A flat arm reaches out of a taping machine's control box and carries the roll of cover tape. Inside the box it needs a firm seat between two upright walls of thin steel sheet.

Positions in mm, to the right of the roll's axis, and up or down from the arm's middle line:
- Walls: their facing sides are at 84.5 and 156.5.
- Arm: 40 high and 10 thick, lying flat against the seat's front. It has M6 threads at 108 and 136 on its middle line; the screws come from behind.
- Load: roll and holder weigh about 30 N, centred 120 in front of the seat. This twists it with 30 × 0.12 = 3.6 N m.
- The roll must not sag visibly.
- Room: from 24 below the middle line, where a temperature controller ends, to 27 above it.
- The seat becomes part of the steel box and is painted with it.
- One for each machine, 120 a year.

What counts here is twist, because the roll hangs 120 in front of the seat. In 1.5 sheet like the walls, each end would take 1.8 N m over about 22 of length and turn by 1,800 × 22 / (80,000 × 45) = 0.011 rad. The roll would sink 1.3. Plate 5 thick is 37 times as stiff in twist and lets it sink about 0.04. Even if one end took the whole moment, the stress would be 3 × 3,600 / (40 × 5²) = 11 MPa.

The seat is 72 long, so it fills the space between the walls and is welded to both. At 40 high it backs the arm over its full height and stays clear of the controller below.

Two holes of 6.6 pass the M6 screws. The threads are in the arm, so the seat needs none.

It is laser cut from S235, which welds well to the box, and powder coated with it.

CAD program (CadQuery, mm):

```python
"""Cover arm seat. Welded between two walls of the control box, it carries the cover arm.
Origin on the roll's axis, at the arm's middle line and in its front face; x to the right, y up, z to the front"""

import cadquery as cq

SHEET = 1.5
CLEAR = {3: 3.4, 4: 4.5, 5: 5.5, 6: 6.6}  # ISO 273 clearance holes
DECK_W = 200
COVER_GAP = 0.5
BOX_X = -734
TOWER_W = 75
FLAT_ARM_T = 10
COVER_AT = (-817, DECK_W / 2 + SHEET + COVER_GAP, 369)
COVER_ARM_W = 40
COVER_ARM_SCREWS = (108, 136)
ARM_SEAT_T = 5

left, back = BOX_X - COVER_AT[0], -FLAT_ARM_T - ARM_SEAT_T

result = (
    cq.Workplane("XY", origin=(0, 0, back))
    .moveTo(left + TOWER_W / 2, 0)
    .rect(TOWER_W - 2 * SHEET, COVER_ARM_W)
    .pushPoints([(x, 0) for x in COVER_ARM_SCREWS])
    .circle(CLEAR[6] / 2)
    .extrude(ARM_SEAT_T)
)
```
